A toy's bay for three AA cells needs an end contact that serves one cell and passes its current, up to 0.8 A, to a soldered lead behind the bay. Measure from the point where the cell's centre plane meets the bay floor. The cell axis is 7.25 mm above the floor and the door 14.8 mm. The contact stands against the end wall, behind two 3 mm high lips that leave a 0.6 mm gap. A rib at 7.2 mm on one side and the bay wall at 7.6 mm on the other limit its width. The floor is 1.3 mm thick, with slots from -3.9 to -0.9 mm and from 2.1 to 4.7 mm. A cell spring of 4.8 mm diameter may be soldered on, and it presses with about 5 N. The contact must not fall out when cells are changed. We need 400,000 a year in dry indoor use.

The contact has to conduct, take solder and hold itself in the bay. Mild steel strip, DC01, does this cheaply. It is blanked in one stroke and nickel plated afterwards, so that the cut edges are covered too.

The strip is 0.5 mm thick and slips into the 0.6 mm gap. At 14.2 mm wide it clears the rib by 0.1 mm. Its height of 11.5 mm covers the cell's centre at 7.25 mm and stays well under the door. The upper corners have a radius of 1.5 mm.

Two tongues pass through the floor. One, 2.4 mm wide, is bent over behind it after fitting and bears on about 2 mm of plastic beyond the slot, so the plate cannot be pulled out with a cell. The other is 2 mm wide and stays straight. It stands 1.9 mm out behind the floor as the solder tag, where the heat is away from the cell side.

CAD program (build123d, mm):

```python
"""Single contact."""

import math
from build123d import *

def tan(degrees):
    return math.tan(math.radians(degrees))


CELL_PITCH = 15.6
BAY_WALL = 1.3
CONTACT_THICK = 0.5
CONTACT_HEIGHT = 11.5
CONTACT_TAG = (2.4, 4.4, 3.2)
CONTACT_TAB = (-3.6, -1.2, 2.2)
CONTACT_RIB = 1.2


def spot(axis, u, v, w):
    """The point (u, v) of a sketch that lies at w on the axis: x takes (y, z), y takes (x, z), z takes (x, y)."""
    return Vector(*{"x": (w, u, v), "y": (u, w, v), "z": (u, v, w)}[axis])


def contour(points, axis, at, grow=0.0):
    """The edges round corners (u, v) or (u, v, radius), moved outward by grow."""
    flat = [Vector(p[0], p[1]) for p in points]
    sense = 1 if sum(a.cross(b).Z for a, b in zip(flat, flat[1:] + flat[:1])) > 0 else -1
    place, corners = lambda p: spot(axis, p.X, p.Y, at), []
    for k, p in enumerate(flat):
        a, b = (p - flat[k - 1]).normalized(), (flat[(k + 1) % len(flat)] - p).normalized()
        p += Vector(a.Y + b.Y, -a.X - b.X) * (sense * grow / (1 + a.dot(b)))
        turn = math.atan2(a.cross(b).Z, a.dot(b))
        if len(points[k]) > 2:
            radius = max(points[k][2] + grow * math.copysign(1, turn * sense), 0.1)
            leg, rise = radius * math.tan(abs(turn) / 2), radius * (1 / math.cos(turn / 2) - 1)
            corners.append([place(q) for q in (p - a * leg, p + (b - a).normalized() * rise, p + b * leg)])
        else:
            corners.append([place(p)])
    edges = []
    for this, following in zip(corners, corners[1:] + corners[:1]):
        edges += [Edge.make_three_point_arc(*this)] if len(this) > 1 else []
        edges.append(Edge.make_line(this[-1], following[0]))
    return edges


def outline(points, axis, at, grow=0.0):
    return Wire(contour(points, axis, at, grow))


def prism(points, axis, start, end, draft=0.0, grow=0.0):
    """The outline drawn out from start to end, narrowing by the draft angle."""
    first = outline(points, axis, start, grow)
    if not draft:
        return Solid.extrude(Face(first), spot(axis, 0, 0, end - start))
    return Solid.make_loft([first, outline(points, axis, end, grow - abs(end - start) * tan(draft))], ruled=True)


def oblong(u0, u1, v0, v1, radius=0.0):
    return [(u, v, radius) if radius else (u, v) for u, v in ((u0, v0), (u1, v0), (u1, v1), (u0, v1))]


def block(x0, x1, y0, y1, z0, z1):
    return prism(oblong(x0, x1, y0, y1), "z", z0, z1)


def put(*shapes):
    add([s for shape in shapes for s in shape.solids()], clean=False)


CONTACT_HALF = (CELL_PITCH - CONTACT_RIB) / 2 - 0.1


def contact_tabs(cells):
    """From where to where each tab of a contact plate lies."""
    start, end, _ = CONTACT_TAB
    return [(start, end)] if cells == 1 else [(start - CELL_PITCH / 2, end - CELL_PITCH / 2), (CELL_PITCH / 2 - end, CELL_PITCH / 2 - start)]


def contact_outline(cells, tab_length):
    """The flat of a contact plate that serves one cell and has a solder tag, or joins two."""
    right = CONTACT_HALF + (cells - 1) * CELL_PITCH / 2
    tabs = [(a, b, tab_length) for a, b in contact_tabs(cells)] + ([CONTACT_TAG] if cells == 1 else [])
    edge = [corner for a, b, length in tabs for corner in ((a, 0, 0.25), (a, -length, 0.3), (b, -length, 0.3), (b, 0, 0.25))]
    return [(-right, 0, 0.4), *edge, (right, 0, 0.4), (right, CONTACT_HEIGHT, 1.5), (-right, CONTACT_HEIGHT, 1.5)]


TAB_BLANK = BAY_WALL + CONTACT_THICK + CONTACT_TAB[2]
bent = True
cells = 1
bent = bent

behind = -BAY_WALL - CONTACT_THICK
with BuildPart() as plate:
    with BuildSketch():
        add(Face(outline(contact_outline(cells, -behind if bent else TAB_BLANK), "z", 0)))
    extrude(amount=CONTACT_THICK, dir=(0, 0, 1))
    if bent:
        put(*(block(a, b, behind, -BAY_WALL, -CONTACT_TAB[2], CONTACT_THICK) for a, b in contact_tabs(cells)))

result = plate.part
```
